A small electric gripper closes a swinging finger against a fixed bar. Design the block at the finger's end that presses on the workpiece.

Datum: the finger's pivot, on the finger's inner face; y up, the fixed bar toward −x, z away from the finger, in mm.

- Finger: flat plate, 4.76 thick, behind z 0, with M3 threads at (10, −40) and (10, −48).
- The fixed bar's pad is upright, with its face at x −18.1. The bar's middle is at z 5.5.
- This block carries a rubber pad, 2 thick, 11 wide and 27 tall, centred at y −50.5.
- Workpieces are 12 to 16 thick and up to 0.5 kg. The pads should be parallel in the middle of that range.
- Pivot torque: 1.2 N·m, 1.8 N·m peak.
- Dry room; 30 a year.

The pads can be parallel at only one opening, because the finger swings. I choose 14 mm, the middle of the range. With a 2 mm pad that puts the block's front face at x −2.

The block is 11 mm thick, which matches the pad and centres it on the bar at z 5.5, so the grip doesn't twist the workpiece. It is 29 mm tall and leaves 1 mm above and below the pad. Its length is 30 mm.

At peak torque, leaving friction out, the pad presses with 1,800/50.5 = 36 N, little for solid aluminium. Two countersunk M3 screws go through the full thickness into the finger, with their heads flush on the open side. Two plain 3.2 mm holes lie further back. I mill and drill the block from 6061. It weighs about 25 g, which matters at the end of a moving finger.

The part in CadQuery (millimetres):

```python
"""Jaw. Drawn flat round the finger's pivot."""

import cadquery as cq

JAW, JAW_R, JAW_AT, JAW_SCREWS, JAW_HOLES = (30, 11, 29), 1, (13, -50.5), [(10, -40), (10, -48)], [(24, -54), (24, -61)]
CLEAR = {3: 3.4, 4: 4.5, 5: 5.5, 8: 9, 12: 13}
SINK = {3: 6.72, 4: 8.96, 5: 11.2}  # ISO 10642

result = (
    cq.Workplane("XY")
    .center(*JAW_AT)
    .box(JAW[0], JAW[2], JAW[1], centered=(True, True, False))
    .edges("|Z")
    .fillet(JAW_R)
    .faces(">Z")
    .workplane(origin=(0, 0, 0))
    .pushPoints(JAW_SCREWS)
    .cskHole(CLEAR[3], SINK[3], 90)
    .pushPoints(JAW_HOLES)
    .hole(3.2)
)
```
